On a spraying drone's folding arm, this is the half that stays with the body; from a datum on the arm's axis level with the pivot, x runs outward, y toward the pivot and z up. It ends a 40 x 1.5 mm tube at x = -15, carries a vertical M5 pivot at y = 27 for a knuckle 33.5 mm high with a 1.5 mm rubber washer at each end, to be squeezed 0.35 mm, and fills the -y half of a cone, 44 mm across at x = 24 and narrowing 4 degrees a side to x = 46, which a screwed sleeve closes round the moving half's 35 mm barrel. Leads pass through a bushing for a 22 mm hole, the rotor lifts with up to 116 N at x = 376, the folded neighbour's motor mount rests against this piece near x = 45, y = -19, and 12,000 a year work outdoors, wet and up to 40 °C.

The peak moment is 116 x 0.376 = 44 N m. At 12,000 a year a moulding in PA6-GF30 gives socket, fork and half-cone in one piece. It parts across the fork, and a slide forms the socket.

The socket is cored small and drilled to 40.2 mm over 41 mm of length, so no draft is left in it and epoxy fills the play. Eight M3 screws in brass inserts locate the tube. Their tips end flush with its bore, which stays smooth for the leads.

The fork's gap is 35.8 mm: the knuckle's 33.5 plus two washers squeezed to 1.15. Its cheeks are 3.7 mm thick at the pivot. The cone gives a little under load, so the pivot takes a share. Each cheek's back therefore slopes down onto the socket, 30 degrees off square, and its front runs into the half-cone with a 2.5 mm fillet.

The half-cone's flat edges are the stop when the arm is open.

The model, in CadQuery:

```python
"""Fixed hinge."""

import math
import cadquery as cq

DRAFT = 0.6  # mouldings
INSERT_D = 4  # the seat of an M3 heat-set insert
PEG_L = 6
DRILL_POINT = 118
INNER_D = 40
INNER_WALL = 1.5
SLIP = 0.2
LEAD_IN = 0.6  # at the mouth of a drilled socket
PEG_SEAT = INNER_D / 2 - INNER_WALL + PEG_L  # from the tube's axis to the heads of its locating screws
PIVOT_Y = 27
SOCKET_FROM, SOCKET_FLOOR, SOCKET_TO, SOCKET_D = -56, -15, -5, 46
SOCKET_SCREWS, SOCKET_ANGLES, SOCKET_BOSS = (-46, -22), (0, 90, 180, 270), 11  # two screws in each side, and a round boss between the lower two
HINGE_BORE = 22  # for the arm's leads
FORK_R, FORK_GAP, FORK_OUT = 8, 35.8, 43.2
FORK_BRACE, FORK_FILLET = 30, 2.5  # each cheek's back slopes down onto the socket, and its front is blended into the tongue
LOCK_D, LOCK_TAPER, TONGUE_TO = 44, 4, 46  # the split cone that the sleeve draws shut
BARREL_D = 35
SLEEVE_FROM = 24


def lean(depth, angle=DRAFT):
    """How far a face at that angle runs off over that depth."""
    return abs(depth) * math.tan(math.radians(angle))


def polar(r, angle):
    return r * math.cos(math.radians(angle)), r * math.sin(math.radians(angle))


def turned(profile, angle=360):
    """A profile of (radius, place along x), revolved about x. A part turn starts at +z and passes -y."""
    points = [(x, r) for r, x in profile]
    return cq.Workplane("XZ").polyline(points).close().revolve(angle, (0, 0, 0), (1, 0, 0))


def peg(at, along, d, length, draft):
    """A round boss from a point, narrowing by the draft."""
    return cq.Solid.makeCone(d / 2, d / 2 - lean(length, draft), length, at, along)


def cone_r(x):
    """The radius of the lock's cone at that distance from the pivot."""
    return LOCK_D / 2 - lean(x - SLEEVE_FROM, LOCK_TAPER)


def lock_shell(start):
    """One half of the cone that the lock sleeve draws shut."""
    bore, nose = BARREL_D / 2 + 0.15, cone_r(TONGUE_TO - 1.2)
    return [(bore, start), (LOCK_D / 2, start), (LOCK_D / 2, SLEEVE_FROM), (nose, TONGUE_TO - 1.2), (nose - 1, TONGUE_TO - 0.2), (bore, TONGUE_TO)]


def socket_core():
    """The cored bore of the fixed hinge, which is drilled to size."""
    r = INNER_D / 2 - 0.4
    return turned([(0, SOCKET_FROM), (r, SOCKET_FROM), (r - lean(SOCKET_FLOOR - SOCKET_FROM), SOCKET_FLOOR), (r - 0.8, SOCKET_FLOOR + 0.5), (r - 1, SOCKET_TO - 2.6),
                   (HINGE_BORE / 2 + 0.1, SOCKET_TO - 2.5), (HINGE_BORE / 2, SOCKET_TO + 1), (0, SOCKET_TO + 1)])


def tube_socket():
    """The drilled seat of a tube, with a lead-in."""
    r = (INNER_D + SLIP) / 2
    return turned([(0, SOCKET_FROM), (r + LEAD_IN, SOCKET_FROM), (r, SOCKET_FROM + LEAD_IN), (r, SOCKET_FLOOR), (0, SOCKET_FLOOR + lean(r, 90 - DRILL_POINT / 2))])


# each screw's seat, and the way in from it
SOCKET_PEGS = [(cq.Vector(x, *polar(PEG_SEAT, angle)), cq.Vector(0, *polar(-1, angle))) for x in SOCKET_SCREWS for angle in SOCKET_ANGLES]

r, tip = SOCKET_D / 2, PIVOT_Y + FORK_R
root, (back, up) = FORK_R + lean(PIVOT_Y), polar(FORK_R, 180 - FORK_BRACE)
heel, toe = back - lean(PIVOT_Y + up, FORK_BRACE), root + 2 * FORK_FILLET

hinge = turned([(0, SOCKET_FROM), (r + 0.8, SOCKET_FROM), (r + 0.8, SOCKET_FROM + 3), (r, SOCKET_FROM + 4), (r, SOCKET_FLOOR + 1), (LOCK_D / 2, SOCKET_FLOOR + 4), (LOCK_D / 2, 0), (0, 0)])
# the bulkhead's face, with draft
hinge = hinge.cut(
    cq.Workplane("XY")
    .box(20, 60, 60, centered=(False, True, True))
    .rotate((0, 0, 0), (0, 0, 1), 1)
    .translate((SOCKET_TO, 0, 0))
)
hinge = hinge.union(turned(lock_shell(SOCKET_TO - 1), 180))  # the tongue

fork = (
    cq.Workplane("XY")
    .workplane(offset=-FORK_OUT)
    .moveTo(heel, -1)
    .lineTo(toe, -1)
    .lineTo(toe, 0)
    .lineTo(root, 0)
    .lineTo(FORK_R, PIVOT_Y)
    .threePointArc((0, tip), (back, PIVOT_Y + up))
    .lineTo(heel, 0)
    .close()
    .extrude(2 * FORK_OUT)
    .edges(cq.selectors.NearestToPointSelector((root, 0, 0)))
    .fillet(FORK_FILLET)
)
# the cheeks run on from the tongue's edges
cheek = [(0, FORK_GAP / 2 - lean(PIVOT_Y)), (tip, FORK_GAP / 2 + lean(FORK_R)), (tip, FORK_OUT / 2 - lean(FORK_R)), (0, FORK_OUT / 2 + lean(PIVOT_Y))]
cheeks = (
    cq.Workplane("YZ")
    .workplane(offset=-40)
    .polyline(cheek)
    .close()
    .polyline([(y, -z) for y, z in cheek])
    .close()
    .extrude(80)
)
fork = fork.intersect(cheeks)
for s in (-1, 1):  # a lead-in for the washers
    z = FORK_GAP / 2 - lean(FORK_R)
    ramp = [(FORK_R - 1.4, s * z), (FORK_R + 1, s * (z + 1.3)), (FORK_R + 1, s * (z - 1)), (FORK_R - 1.4, s * (z - 1))]
    wire = cq.Wire.makePolygon([cq.Vector(px, PIVOT_Y - FORK_R, pz) for px, pz in ramp], close=True)
    fork = fork.cut(cq.Workplane(obj=cq.Solid.extrudeLinear(wire, [], cq.Vector(0, tip, s * lean(tip)))))
hinge = hinge.union(fork)

for seat, inward in SOCKET_PEGS:
    hinge = hinge.union(cq.Workplane(obj=peg(seat, inward, 2 * INSERT_D, PEG_L, -5)))
boss = peg(cq.Vector(sum(SOCKET_SCREWS) / 2, 0, -r - 1), cq.Vector(0, 0, 1), SOCKET_BOSS, PEG_L, -5)
hinge = hinge.union(cq.Workplane(obj=boss))

hinge = hinge.cut(socket_core()).cut(tube_socket())
for seat, inward in SOCKET_PEGS:
    hinge = hinge.cut(cq.Workplane(obj=cq.Solid.makeCylinder(INSERT_D / 2, PEG_L, seat, inward)))
hinge = hinge.cut(
    cq.Workplane("XY", origin=(0, PIVOT_Y, 0)).circle(5.1 / 2).extrude(FORK_OUT / 2 + 0.5, both=True)
)

result = hinge
```
